A tiller's hood has a steel flap of 3.4 kg behind it, which must stay at whatever angle a hand sets. It hangs on two hinges. Each hinge is a row of three of these parts on one M10 screw, 120 mm long under its head, with a lock nut 11.4 mm high: one part belongs to the hood, one to the flap, and one is loose at the end. Tightening the screw must give the friction that holds the flap, whose centre of mass lies 80 mm from the screw. The hinge axis may stand up to 15 mm off the 3 mm sheets. Soil and stones hit the hinge. The yearly number is 1,800.

Held level, the flap pulls with 3.4 x 9.81 x 0.08 = 2.7 N·m, or 1.35 a hinge. The friction has to come from the parts' end faces, so I want plain, square ends with some area.

A ring of 20 mm outside and 10.5 inside rubs at a mean radius of 7.6 mm. Counting one face only, at a friction of 0.15, the screw must clamp with about 1.2 kN. An M10 does that easily, and the faces carry only 5 MPa. The axis then stands 10 mm off the hood's sheet.

The screw gives the length: three parts of 36 mm make 108, and the remaining 12 mm takes the whole lock nut. S235 welds well to hood and flap. The ring is turned from bar and parted off.

The part in CadQuery (millimetres):

```python
"""Knuckle."""

import cadquery as cq

KNUCKLE = (20, 36)

result = (
    cq.Workplane("XY")
    .workplane(offset=-KNUCKLE[1] / 2)
    .circle(KNUCKLE[0] / 2)
    .circle(10.5 / 2)
    .extrude(KNUCKLE[1])
)
```
